A vertical motor stands above the top edge of a machine's upright. It needs a guard against hands and weld spatter from the front and both sides.

Datum: the upright's top front edge, at its centre.

- Motor: 40 mm square, its axis 24 mm in front of the upright, from 15 to 120 mm up. A plug stands out to 28 mm on the left.
- A lead rises 46 mm to the right of centre and 16 mm in front. A self-adhesive clip on the inside of the guard holds it 113 mm up, with its centre 8 mm off the wall.
- Two M5 threads in the upright, 11 mm down, at ±35 mm.
- Another cover ends 25 mm below the datum, up to 95 mm in front.
- A roof passes 162 mm up. Leads leave upward and to the rear, and the motor must be able to cool.
- No load but its own weight and a careless hand.
- 12 a year.

Three sides need covering and the top must stay open for leads and warm air, so the cowl is a plain U of sheet with two bends. It is laser cut and bent from 5052-H32, which takes a tight bend without cracking.

It is 112 mm wide outside, which leaves the clip its 8 mm between the right wall and the lead's centre. It is 84 mm deep, so 1 mm stays free at the upright and 39 mm in front of the motor. Its lower edge lies 23 mm below the datum, just above the other cover. Its top is at 125 mm, above the motor and well under the roof.

Sheet 2 mm thick keeps the open sides stiff at about 0.2 kg. Two 5.5 mm holes near the lower edge of the front match the threads in the upright; long screws over spacers hold it there.

The model, in CadQuery:

```python
"""Motor cowl.

Its origin is the middle of the front's lower outside edge, 85 in front of the datum and 23 below it; y runs to the rear.
UPRIGHT_Y, COWL_Y, COWL_Z and the heights in COWL_HOLES are places in the machine, where the datum lies at y = 470, z = 1665.
"""

import cadquery as cq


def span(size, middle=0):
    return middle - size / 2, middle + size / 2


CLEAR = {2: 2.4, 2.5: 2.9, 3: 3.4, 4: 4.5, 5: 5.5, 6: 6.6, 8: 9, 10: 11, 16: 17.5}  # ISO 273
SKIN = 2
UPRIGHT_Y = 470
COVER_W = 112
COWL_Y, COWL_Z, COWL_HOLES = 385, (1642, 1790), [(x, 1654) for x in span(70)]


def shifted(points, du, dv):
    return [(u + du, v + dv) for u, v in points]


depth, height = UPRIGHT_Y - COWL_Y - 1, COWL_Z[1] - COWL_Z[0]

# Bent sheet with an inside radius of one thickness
inside = (
    cq.Workplane("XY", origin=(0, SKIN, 0))
    .box(COVER_W - 2 * SKIN, depth - SKIN, height, centered=(True, False, False))
    .edges("|Z and <Y")
    .fillet(SKIN)
)
cowl = (
    cq.Workplane("XY")
    .box(COVER_W, depth, height, centered=(True, False, False))
    .edges("|Z and <Y")
    .fillet(2 * SKIN)
    .cut(inside)
)

holes = (
    cq.Workplane("XZ")
    .pushPoints(shifted(COWL_HOLES, 0, -COWL_Z[0]))
    .circle(CLEAR[5] / 2)
    .extrude(-SKIN)
)

result = cowl.cut(holes)
```
